This upper half of a slide-in battery case for a small quadcopter must seal in the cell, hold the pack in its bay and refuse to enter upside down; 200,000 a year. Its datum is the middle of the pack's front face at the joint with the tray, an ABS rim 1.05 mm thick and 20 mm wide that ends in a cap 22.9 mm wide, from 34 to 38 mm back. The cell's top lies 1.9 mm above the joint and needs 1 mm to swell, the bay's ceiling is at 4.2 mm with two corner keys at its mouth that pass only a 2.2 mm, 45° bevel, and a sprung tongue, underside at 5.0 mm, carries a barb that comes to rest 26.9 mm back and should click in easily yet let go at a firm pull. A slot in the ceiling, 5.2 mm wide and up to 5.25 mm high above the joint, runs from the mouth at 34 mm to the tongue's tip at 27.7 mm. The battery socket, 4.6 mm wide and 2.6 mm high, passes through the front face, centred on the datum; its rim, 6.0 by 4.0 mm, lies inside, from 1.15 to 1.95 mm back. Over the cap, the edge of the body's top cover is at 10.0 mm.

No release button is wanted, so the shape of one ridge sets both forces. It stands 0.9 mm high and 4.4 mm wide, with a 25° ramp in front for an easy click and a 50° ramp behind for a firmer pull. Neither ramp is steep enough to lock, so a pull always lifts the tongue.

Both long upper edges carry the 2.2 mm bevel. The tray's edges do not, so an inverted pack stops at the keys.

The top is at 4.0 mm and the wall 1.05 mm thick, which leaves 1.05 mm over the cell. The inside is smooth there, so nothing dents a swollen pouch.

I mould it in ABS to match the tray and join them by ultrasonic welding. A ridge 0.6 mm wide and 0.25 mm high runs round the rim, except at the socket's notch, and melts into the tray. Two corner posts and a small tongue at the rear locate the halves while they are welded.

The model, in build123d:

```python
"""Battery lid. The brief's datum lies at (0, -6.6, 12.0) here; +y runs to the back, and +z up."""

import math
from functools import cache
from build123d import *

SMALL_WALL = 1.05
TUB_WALL = 1.1  # lower body
DRAFT = 1.0
PLAY = 0.1  # a side, between mouldings
BELLY = 3.75
SEAM = 16.2
FLOOR = BELLY + TUB_WALL
BAY_MOUTH = 27.4
BELLY_R = 2.2
LATCH_W = 4.4
LATCH_H, LATCH_HOLD, LATCH_LEAD, LATCH_CREST, LATCH_Y = 0.9, 50, 25, 0.5, 20.3  # the ridge's height, its two ramps, its flat, and the foot of its steeper ramp
PACK_L, PACK_W, PACK_H = 38.0, 24.0, 18.0
CASE_W, CASE_BOTTOM, CASE_TOP, PACK_SPLIT = 20.0, FLOOR, SEAM - 0.2, 12.0
CAP_FRONT, CAP_L, CAP_R, CASE_R = BAY_MOUTH, 4.0, 3.0, 1.5
PACK_FRONT = CAP_FRONT + CAP_L - PACK_L
CASE_LEAD_IN = (1.5, 2.5)  # on the two front corners
KEY_BEVEL = 2.2  # on the lid's long edges: only they pass the two keys in the bay's mouth
GRIP_R, GRIP_YS = 0.55, (28.1, 29.6)  # finger ribs on the cap's sides
CAP_W = PACK_W - 2 * GRIP_R
DIRECTOR_W, DIRECTOR_H = 0.6, 0.25  # energy director for ultrasonic welding
SOCKET_FACE = (4.6, 2.6, 0.8)
SOCKET_IN = 3.5
UP, DOWN = (0, 0, 1), (0, 0, -1)


def tan(angle):
    return math.tan(math.radians(angle))


def level(z):
    return Plane.XY.offset(z)


def case_outline(inset):
    """The pack's case at its split, with a lead-in on both front corners."""
    (across, along), half, front = CASE_LEAD_IN, CASE_W / 2 - inset, PACK_FRONT + inset
    slant = math.degrees(math.atan2(across, along))
    side = [(CASE_W / 2 - across - inset * tan(45 - slant / 2), front), (half, PACK_FRONT + along + inset * tan(slant / 2)), (half, CAP_FRONT + 1.4)]
    with BuildSketch(level(PACK_SPLIT)) as outline:
        Polygon(*side, *[(-x, y) for x, y in reversed(side)], align=None)
    return outline.sketch


def cap_outline(inset):
    with BuildSketch(Plane((0, CAP_FRONT + inset, PACK_SPLIT))) as outline:
        Rectangle(CAP_W - 2 * inset, CAP_L - 2 * inset, align=(Align.CENTER, Align.MIN))
        fillet(outline.vertices().group_by(Axis.Y)[-1], CAP_R - inset - 0.4)
    return outline.sketch


def key_corner(inset):
    """What the bevel takes from the lid's left edge, in section."""
    reach = KEY_BEVEL + inset * math.sqrt(2)
    with BuildSketch() as corner:
        with Locations((CASE_W / 2, CASE_TOP)):
            Polygon((-reach - 1, 1), (1, -reach - 1), (1, 1), align=None)
    return corner.sketch


@cache
def pack(inset):
    """The battery pack as a solid: the case that slides into the bay, and the cap that ends the body."""
    with BuildPart() as solid:
        for case_end, cap_end in ((CASE_BOTTOM, BELLY), (CASE_TOP, BELLY + PACK_H)):
            way, last = (UP, -1) if case_end > PACK_SPLIT else (DOWN, 0)
            with BuildPart() as case:
                extrude(case_outline(inset), abs(case_end - PACK_SPLIT) - inset, dir=way, taper=DRAFT)
                fillet(case.edges().group_by(Axis.Z)[last].sort_by(Axis.Y)[:-1], CASE_R - inset)
                with BuildSketch(Plane.XZ):
                    add(key_corner(inset))
                    mirror(about=Plane.YZ)
                extrude(amount=PACK_L, both=True, mode=Mode.SUBTRACT)
            with BuildPart() as cap:
                extrude(cap_outline(inset), abs(cap_end - PACK_SPLIT) - inset, dir=way, taper=DRAFT / 2)
                fillet(cap.edges().group_by(Axis.Z)[last].sort_by(Axis.Y)[1:], BELLY_R - inset)
    return solid.part


def keyed(width, height, bevel, grow=0):
    """The section of a battery connector: its two lower corners are bevelled."""
    with BuildSketch() as face:
        Rectangle(width + 2 * grow, height + 2 * grow)
        chamfer(face.vertices().group_by(Axis.Y)[0], bevel + grow * (2 - math.sqrt(2)))
    return face.sketch


def across_bay(y):
    """A sketch plane on the battery connector's axis, whose normal points forward."""
    return Plane((0, y, PACK_SPLIT), x_dir=(1, 0, 0), z_dir=(0, -1, 0))


def socket_notch():
    """The socket's seat, which it fits one way up only."""
    with BuildPart() as notch:
        with BuildSketch(across_bay(PACK_FRONT + SOCKET_IN)):
            add(keyed(*SOCKET_FACE, PLAY / 2))
        extrude(amount=SOCKET_IN + 1)
    return notch.part


def finger_ribs(end):
    """The ribs on the cap's sides, from the split up or down to that level."""
    with BuildPart() as ribs:
        with BuildSketch(level(PACK_SPLIT)):
            with Locations(*[(side * CAP_W / 2, y) for side in (-1, 1) for y in GRIP_YS]):
                Circle(GRIP_R)
        extrude(amount=end - PACK_SPLIT, taper=DRAFT * 0.6)
    return ribs.part


@cache
def make_battery_lid():
    """Closed but for the socket's notch in front, and smooth above the cell."""
    with BuildPart() as lid:
        add(pack(0))
        add(finger_ribs(BELLY + PACK_H - BELLY_R - 0.2))
        add(pack(SMALL_WALL), mode=Mode.SUBTRACT)
        split(bisect_by=level(PACK_SPLIT), keep=Keep.TOP)
        # The energy director runs round the rim. It is drawn as moulded, standing in the tray's rim, into which it melts
        with BuildSketch(level(PACK_SPLIT)):
            for inset, mode in (((SMALL_WALL - DIRECTOR_W) / 2, Mode.ADD), ((SMALL_WALL + DIRECTOR_W) / 2, Mode.SUBTRACT)):
                add(case_outline(inset) + cap_outline(inset), mode=mode)
        extrude(amount=-DIRECTOR_H, taper=45)
        add(socket_notch(), mode=Mode.SUBTRACT)
        # Two corner posts and a tongue locate the lid in the tray
        for start, height, inset in ((PACK_SPLIT - 1, 1, SMALL_WALL + PLAY), (PACK_SPLIT, PACK_H, SMALL_WALL / 2)):
            with BuildPart():
                with BuildSketch(level(start)):
                    with Locations(*[(side * (CASE_W / 2 - SMALL_WALL), PACK_FRONT + CASE_LEAD_IN[1] - 0.3) for side in (-1, 1)]):
                        Rectangle(3.2, 1.6)
                    with Locations((0, CAP_FRONT + CAP_L - SMALL_WALL - PLAY)):
                        Rectangle(1.2, 2 * SMALL_WALL)
                extrude(amount=height, taper=-DRAFT * 0.6 * (height > 1))
                add(pack(inset), mode=Mode.INTERSECT)
        # The ridge that the frame's latch drops behind
        with BuildSketch(Plane.YZ):
            crest = -LATCH_H / tan(LATCH_HOLD)
            with Locations((LATCH_Y, CASE_TOP)):
                Polygon((0, 0), (crest, LATCH_H), (crest - LATCH_CREST, LATCH_H), (crest - LATCH_CREST - LATCH_H / tan(LATCH_LEAD), 0), align=None)
        extrude(amount=LATCH_W / 2, both=True)
    return lid.part


result = make_battery_lid()
```
